- Hangs a guard beam below the middle of a robot gripper.
- Datum: middle of the gripper, at the underside of its hub plate; x along the beam, z up.
- Above: the hub plate, 12 mm thick, with countersunk M6 screws from above at x ±39. Five leads and an air hose come down through a 60 mm bore in its middle, at least 13 mm to either side of the beam's centre line.
- Below: a square tube beam, 1,356 mm long and 1.2 kg, upper face at z −108. M6 screws come up through it at x ±55.
- To both sides: cross bars with inner faces at x ±75, from z 0 down to −30.
- The beam's ends may be knocked in use.
- Weight counts against the robot's payload.
- 300 a year.

Knocks at the beam's ends decide the shape. Each newton there, 678 mm out, becomes 678 / 110 = 6.2 N at the lower screws, so the foot should be wide. The cross bars limit the top: a straight plate as wide as the foot would run into them. The upper screws are therefore only 78 mm apart and take more, 678 / 78 = 8.7 N. A knock across the beam, 123 mm below the hub plate, also tips the hanger over its edge, 6 mm from the screws, and pulls each upper screw with 123 / 6 / 2 = 10 N. The upper joint is the weaker one.

The hanger is therefore a trapezium, 100 mm wide above and 170 mm below, 108 mm high. At z −30 it is about 119 mm wide and clears each bar by 15 mm.

I laser-cut it from 12 mm 6061 plate. That thickness leaves 3 mm on each side of an M6 thread, so the screws go straight into the plate's edges and no angles or flanges are needed. The threads are 17 mm deep, and the screws engage by about 13 mm, over twice their diameter. Corners have a 2 mm radius, and the piece is tumbled and powder-coated.

CAD program (build123d, mm):

```python
"""Hanger, drawn flat: x along the beam, y up from the foot, z through the thickness.

The brief's z is y - 108 here, and the middle of the gripper lies at z = 6.
"""

from collections import namedtuple
from build123d import *

LEAD_IN = 0.8
PITCH = {3: 0.5, 4: 0.7, 5: 0.8, 6: 1, 8: 1.25, 10: 1.5, 12: 1.75, 16: 2, 20: 2.5, 25: 1.5, 40: 1.5}  # M25 and M40 are cable glands
CLEAR = {3: 3.4, 4: 4.5, 5: 5.5, 6: 6.6, 8: 9, 10: 11, 12: 13.5, 16: 17.5, 20: 22}
CENTRE = [(0, 0)]
UP = (Align.CENTER, Align.CENTER, Align.MIN)


def grid(us, vs):
    return [(u, v) for u in us for v in vs]


def both(size):
    return (-size, size)


def near(y, points=CENTRE):
    return [Pos(x, y, z) * Rot(90, 0, 0) for x, z in points]


def far(y, points=CENTRE):
    return [Pos(x, y, z) * Rot(-90, 0, 0) for x, z in points]


UNION_H = 40
BAR = 30
HUB_PLATE = (210, 380, 12)
BEAM_Z = -175
HANGER = (100, 170, 12)
HANGER_TOP, HANGER_FOOT = grid(both(39), [0]), grid(both(55), [0])


def turned(profile, at=Pos(), mode=Mode.ADD):
    """Revolves a profile of (radius, z) about the z of a place."""
    plane = Plane(at * Plane.XZ.location)
    with BuildSketch(plane) as half:
        Polygon(*profile, align=None)
    revolve(half.sketch.faces(), Axis(plane.origin, plane.y_dir), mode=mode)


def sleeve(bore, outside, z0, z1, at=Pos(), mode=Mode.ADD):
    turned([(bore / 2, z0), (outside / 2, z0), (outside / 2, z1), (bore / 2, z1)], at, mode)


TROUGH_R = 11
Cut = namedtuple("Cut", "name kind places size depth cored", defaults=(0,))


def machine(cuts):
    for cut in cuts:
        with BuildPart(mode=Mode.PRIVATE) as tool:
            if cut.kind == "face":
                Box(*cut.size, cut.depth, align=UP)
            elif cut.kind in ("spot", "sink"):
                Cylinder(cut.size / 2, cut.depth, align=UP)
            elif cut.kind == "slot":
                with BuildSketch():
                    SlotCenterToCenter(*cut.size)
                extrude(amount=-cut.depth)
            elif cut.kind == "trough":
                with BuildSketch():
                    RectangleRounded(*cut.size, TROUGH_R)
                extrude(amount=-cut.depth)
            elif cut.kind == "back face":
                sleeve(cut.cored, cut.size, 0, cut.depth)
            elif cut.kind == "seat":
                r = cut.size / 2
                turned([(0, 0), (r + LEAD_IN, 0), (r, -LEAD_IN), (r, -cut.depth), (0, -cut.depth)])
            else:
                r, (core, end) = cut.size / 2, drilled(cut)
                step = [(r, -cut.depth), (core / 2, -cut.depth)] if core < cut.size else []
                if cut.kind == "countersink":
                    r = sunk_head(cut.size)[0] / 2
                    step = [(core / 2, core / 2 - r)]
                turned([(0, 0), (r, 0), *step, (core / 2, -end), (0, -end - 0.3 * core)])
        add([at * tool.part for at in cut.places], mode=Mode.SUBTRACT)


def drilled(cut):
    """Diameter and depth of the drill that makes a hole, or that goes before its tap or reamer."""
    if cut.kind == "tap":
        return cut.size - PITCH[cut.size], cut.depth + 3 * PITCH[cut.size]
    if cut.kind == "countersink":
        return CLEAR[cut.size], cut.depth
    return (cut.size - (0.25 if cut.size > 13 else 0.15), cut.depth + 2) if cut.kind == "ream" else (cut.size, cut.depth)


HANGER_H = -UNION_H - HUB_PLATE[2] - BEAM_Z - BAR / 2


def moved(points, by):
    return [(x + by[0], y + by[1]) for x, y in points]


HANGER_CUTS = [Cut("threads", "tap", far(HANGER_H, moved(HANGER_TOP, (0, HANGER[2] / 2))) + near(0, moved(HANGER_FOOT, (0, HANGER[2] / 2))), 6, 17)]


def hanger_blank():
    with BuildSketch() as blank:
        Polygon((-HANGER[1] / 2, 0), (HANGER[1] / 2, 0), (HANGER[0] / 2, HANGER_H), (-HANGER[0] / 2, HANGER_H), align=None)
        fillet(blank.vertices(), 2)
    return blank.sketch


def sunk_head(m):
    """Diameter and height of an ISO 10642 head."""
    return 2.24 * m, 0.62 * m


outline = hanger_blank()
thickness = HANGER[2]
cuts = HANGER_CUTS

with BuildPart() as plate:
    extrude(outline, thickness, dir=(0, 0, 1))
    machine(cuts)

result = plate.part
```
